Please design the front cover of a small robot-shaped lamp, 20 a year, for indoor use. It closes the body and holds two LEDs as glowing eyes.

Take the chest axis at the front face as origin, y toward the head, in mm. The body's half outline, mirrored, is (4.3,-21.5) (25.9,-60.6) (46.1,-49.4) (26.4,-14) (39.5,-5.5) (39.5,19.5) (10,31) (10,42) (22,48) (22,65) (8.5,75). The cover's opening lies 1.5 inside it, has R1 corners and is 2.4 deep to a ledge.

A 16 diameter pillar comes through at the origin. M3 screws enter posts at (0,48.5) and (±15.2,-15.7). The eyes are at (±10.2,60.2): LED bodies 4.85 in diameter and 4.5 high, on flanges 5.8 x 1. Ribs in the body end 3.4 below the front face, behind the flanges. A yoke sweeps 2 above the face, out to 36 from the origin. The heads of the two lower screws, 5.5 across and 3 high, stand on the cover and are its stops, 39.5 degrees each way from the middle.

The cover carries almost no load; it must fit its opening, let light through and keep the LEDs in. Clear PLA, printed face up, does this in one piece, and thin skins let the fill pattern show.

It is 2.4 mm thick, flush with the rim, with 0.3 mm of room all round and round the pillar. The screw holes are 3.4 mm.

Each eye has a collar 8.4 mm across and 2.2 mm high. Cover and collar together are 4.6 mm deep, so the 4.5 mm LED ends just inside. The collars lie about 61 mm from the origin, well outside the yoke's sweep. Their front edges are rounded 1.2 mm.

The LED holes are drilled 4.8 mm, a light press on the 4.85 mm bodies. The LEDs go in from behind until their flanges meet the cover, and the body's ribs then stop them from being pushed back.

The part in build123d (millimetres):

```python
"""Lid."""

from math import cos, radians, sin, tan
from build123d import *

M3_CLEAR = 3.4
BED_CHAMFER = 0.4
CROWN, TEMPLE, JAW, THROAT = (8.5, 75), (22, 65), (22, 48), (10, 42)  # corners of the head
COLLAR, SHOULDER, WAIST = (10, 31), (39.5, 19.5), (39.5, -5.5)  # corners of the torso
HIP_Y, CROTCH_Y = -14, -21.5
SOLE, LEG_W, LEG_ANGLE = (36, -55), 23, 29  # the sole's middle; each leg's width and spread
CORNER_R = 2.5
RIM = 1.5
LID_T, LID_GAP = 2.4, 0.3
LID_SCREWS = [(0, 48.5), (-15.2, -15.7), (15.2, -15.7)]  # the mouth and the hips
EYES, EYE_D, EYE_H, EYE_R = [(-10.2, 60.2), (10.2, 60.2)], 8.4, 2.2, 1.2  # collars round the LEDs
HUB_D = 16
LED_HOLE = 4.8
ACROSS_LEG = Vector(cos(radians(LEG_ANGLE)), sin(radians(LEG_ANGLE)))
TOE, HEEL = Vector(SOLE) + ACROSS_LEG * LEG_W / 2, Vector(SOLE) - ACROSS_LEG * LEG_W / 2
LOW = (Align.CENTER, Align.CENTER, Align.MIN)


def both_sides(half):
    """A closed outline from its right half, listed from the bottom up."""
    return [*half, *[(-x, y) for x, y in reversed(half) if x]]


def figure(inset=0):
    """The outline of head, torso and legs."""
    hip = (TOE.X - (HIP_Y - TOE.Y) * tan(radians(LEG_ANGLE)), HIP_Y)
    crotch = (HEEL.X - (CROTCH_Y - HEEL.Y) * tan(radians(LEG_ANGLE)), CROTCH_Y)
    with BuildSketch(mode=Mode.PRIVATE) as outline:
        Polygon(*both_sides([crotch, (HEEL.X, HEEL.Y), (TOE.X, TOE.Y), hip, WAIST, SHOULDER, COLLAR, THROAT, JAW, TEMPLE, CROWN]), align=None)
        if inset:
            offset(amount=-inset, kind=Kind.INTERSECTION)
        fillet(outline.vertices(), max(CORNER_R - inset, 1))
    return outline.sketch


def at_height(part, z):
    return part.edges().filter_by(Plane.XY).filter_by_position(Axis.Z, z - 0.01, z + 0.01)


with BuildPart() as lid:
    extrude(figure(RIM + LID_GAP), amount=-LID_T)
    chamfer(at_height(lid, -LID_T), BED_CHAMFER / 2)
    with Locations(*EYES):
        Cylinder(EYE_D / 2, EYE_H, align=LOW)
    fillet(at_height(lid, EYE_H), EYE_R)
    with Locations(*EYES):
        Hole(LED_HOLE / 2)
    with Locations(*LID_SCREWS):
        Hole(M3_CLEAR / 2)
    Hole(HUB_D / 2 + LID_GAP)

result = lid.part
```
